Two flat 2.4 GHz antennas stand over the rear motors of an indoor drone. Design the support for one; the same part serves both sides, so 600 a year.

The antenna is a self-adhesive strip, 22 mm wide, 98 mm long and 1.6 mm thick, weighing 6 g. A sleeve adds 0.7 mm to its front from 2 to 78 mm above the lower end, and 0.7 mm to its rear from 34 to 78 mm; the support must end below the rear one. Its 1.6 mm cable enters from behind, 8 mm above the lower end.

Datum: the motor's axis, x outward, z = 0 on top of the cage carrier. The carrier offers two bars, 5.5 mm wide and 3 mm thick, that run out from the axis at 20° to either side of x. Each has a 2.6 mm hole 53 mm from the axis. The antenna's lower end belongs at x 57, z 3, and it leans back toward the motor, 37° from upright. Metal near it would spoil its pattern. A crash gives 520 m/s², about 3 N on the antenna.

Nylon does not disturb the antenna, and a sloping back on four feet suits powder printing, so it is PA12.

The back is 24 mm wide, 2 mm thick and reaches 33 mm up the strip, enough for the adhesive to hold a 6 g part. A ledge carries the antenna's lower end, and two small cheeks at the top, 22.3 mm apart, keep it straight while it is stuck on. A window in the back lets the cable through.

Two bosses 7.5 mm high stand over the carrier's holes and take thread-forming screws from below. Screws there alone would leave the back to rock, so two struts run from its top down to the bars, 26 mm from the axis. They end in saddles with 0.2 mm play each side, which need no screws. A knock toward the motor presses the saddles down: 3 N at 42 mm height over a 25 mm base gives about 5 N. In the other direction the two screws hold alone.

CAD program (CadQuery, mm):

```python
"""Antenna trestle. A sloping back on two screwed feet and two struts that saddle the outriggers; z = 0 lies on the carrier."""

import math
import cadquery as cq

OUTRIGGER_SPREAD = 20
OUTRIGGER_WIDTH = 5.5
PILOT = 1.7
ANTENNA_FOOT, ANTENNA_LEAN = 57, 37
ANTENNA = (22, 98, 1.6)
TRESTLE_OUTER, TRESTLE_INNER, TRESTLE_BACK = 53, 26, 33
BOTH = (-1, 1)


def polar(radius, angle, centre=(0, 0)):
    return centre[0] + radius * math.cos(math.radians(angle)), centre[1] + radius * math.sin(math.radians(angle))


def block(x0, x1, y0, y1, z0, z1):
    """A box between its limits."""
    return (
        cq.Workplane("XY")
        .box(abs(x1 - x0), abs(y1 - y0), abs(z1 - z0))
        .translate(((x0 + x1) / 2, (y0 + y1) / 2, (z0 + z1) / 2))
    )


def bar(a, b, width, height):
    """A round-ended bar between two points."""
    length = math.dist(a, b)
    angle = math.degrees(math.atan2(b[1] - a[1], b[0] - a[0]))
    return (
        cq.Workplane("XY")
        .center((a[0] + b[0]) / 2, (a[1] + b[1]) / 2)
        .slot2D(length + width, width, angle)
        .extrude(height)
    )


ANTENNA_PLANE = cq.Plane(
    origin=(ANTENNA_FOOT, 0, 3),
    xDir=(0, 1, 0),
    normal=(math.cos(math.radians(ANTENNA_LEAN)), 0, math.sin(math.radians(ANTENNA_LEAN))),
)
TRESTLE_SCREWS = [polar(TRESTLE_OUTER, s * OUTRIGGER_SPREAD) for s in BOTH]

half = ANTENNA[0] / 2 + 1

# The back, drawn flat and then leaned into place
window = block(-5, 5, 3, TRESTLE_BACK - 14, -2, 0).edges("|Z").fillet(3)
back = (
    block(-half, half, -1, TRESTLE_BACK, -2, 0)
    .edges("|Z")
    .fillet(1)
    .cut(window)
    .union(block(-half, half, -1.4, 0, -2, 2.4))
)
for s in BOTH:
    back = back.union(block(s * (half - 0.85), s * (half + 0.5), TRESTLE_BACK - 7, TRESTLE_BACK - 1, -2, 2.4))
trestle = cq.Workplane(obj=back.val().moved(cq.Location(ANTENNA_PLANE)))

# Screwed feet
for s, spot in zip(BOTH, TRESTLE_SCREWS):
    trestle = trestle.union(bar(spot, (ANTENNA_FOOT - 3.2, s * (half - 1)), 4, 3.5))
trestle = trestle.union(cq.Workplane("XY").pushPoints(TRESTLE_SCREWS).circle(5.6 / 2).extrude(7.5))
trestle = trestle.cut(cq.Workplane("XY").pushPoints(TRESTLE_SCREWS).circle(PILOT / 2).extrude(7.5))

# Struts and their saddles on the outriggers
for s in BOTH:
    x, y = polar(TRESTLE_INNER, s * OUTRIGGER_SPREAD)
    top = ANTENNA_PLANE.toWorldCoords((s * (half - 2), TRESTLE_BACK - 2, -1.6))
    strut = (
        cq.Workplane("XY", origin=(x, y, 1.5))
        .rect(3.6, 3.2)
        .workplane(offset=top.z - 1.5)
        .moveTo(top.x - 0.5 - x, top.y - y)
        .rect(3, 3.2)
        .loft()
    )
    saddle = block(-3, 3, -OUTRIGGER_WIDTH / 2 - 1.4, OUTRIGGER_WIDTH / 2 + 1.4, -2.5, 1.6)
    channel = block(-4, 4, -OUTRIGGER_WIDTH / 2 - 0.2, OUTRIGGER_WIDTH / 2 + 0.2, -3, 0)
    saddle = (
        saddle.cut(channel)
        .translate((TRESTLE_INNER, 0, 0))
        .rotate((0, 0, 0), (0, 0, 1), s * OUTRIGGER_SPREAD)
    )
    trestle = trestle.union(strut).union(saddle)

result = trestle
```
